Body tube of a robot-held soldering iron, between the metal nose and the cable elbow. Heights run from its nose end.
- Nose bush: M12 × 1 male thread, from 2 to 10.5 mm, with a 20 mm shoulder on the end face. It pushes with up to 150 N and brings in about 3 W of heat, up to 11 W while the heater runs at full power.
- Contact block: 10.96 mm across, slides in from the far end to height 13.5; its head rests on the barrel's end at 49.5. It carries live 29 V contacts.
- A 15 mm split collar grips the outside anywhere between the nose and the elbow.
- Elbow shells, 14.96 mm bore, start at 42.5. Their inner rib stands at 45 to 47, 13.8 mm across; two opposite keys, 3.4 mm wide, run from 43.2 to the end.
- Volume: 500 a year.

Live contacts inside and a warm nose at one end call for an insulator that stands heat, so the barrel is glass-filled PPS. At 500 a year it is turned from rod, without a mould.

The outside is 14.96 mm, a slip fit in the collar. The 11 mm bore is also the core size for the M12 × 1 thread, so one reamed hole serves both. The thread stops at 13.5 mm, where the contact block begins, and beyond it the wall is 2 mm, but 1.3 mm under the elbow's groove.

The 150 N arrives on the end face, not on the thread: 150 N over 49 mm² is about 3 MPa.

A groove 2 mm wide and 13.6 mm across takes the elbow's rib and holds it lengthways. Two milled slots, 3.5 mm wide and 6.5 mm long, take the keys and stop it turning. Their inner corners have a 1 mm radius.

The part in CadQuery (millimetres):

```python
"""Barrel. Heights count from the iron's tip: the nose end is at z = 89.5, the elbow end is at z = 139."""

import cadquery as cq

LEAD = 0.3
SLIP = 0.04
BARREL_THREAD = 12
BUSH_RING = (87.5, 89.5)
BARREL_D, BARREL_BORE, BARREL_SPAN = 15, 11, (BUSH_RING[1], 139)
BARREL_GROOVE, GROOVE_D, BARREL_TAPPED = (134.5, 136.5), 13.6, 13.5
ELBOW_KEY_W, ELBOW_KEY_ROOT, ELBOW_KEY_R = 3.5, 132.5, 1  # two slots in the barrel's end take the elbow's keys


def turned(*steps):
    """A body of revolution about z through (diameter, z) steps."""
    points = [(d / 2, z) for d, z in steps]
    return cq.Workplane("XZ").polyline(points).close().revolve(360, (0, 0), (0, 1))


(z0, z1), d = BARREL_SPAN, BARREL_D - SLIP
barrel = turned(
    (d - 2 * LEAD, z0), (d, z0 + LEAD), (d, BARREL_GROOVE[0]), (GROOVE_D, BARREL_GROOVE[0]),
    (GROOVE_D, BARREL_GROOVE[1]), (d, BARREL_GROOVE[1]), (d, z1),
    (BARREL_BORE + 2 * LEAD, z1), (BARREL_BORE, z1 - LEAD), (BARREL_BORE, z0 + BARREL_TAPPED),
    (BARREL_THREAD, z0 + BARREL_TAPPED), (BARREL_THREAD, z0),
)
key_slots = (
    cq.Workplane("XY", origin=(0, 0, z1))
    .box(ELBOW_KEY_W, 2 * BARREL_D, 2 * (z1 - ELBOW_KEY_ROOT))
    .edges("|Y")
    .fillet(ELBOW_KEY_R)
)

result = barrel.cut(key_slots)
```
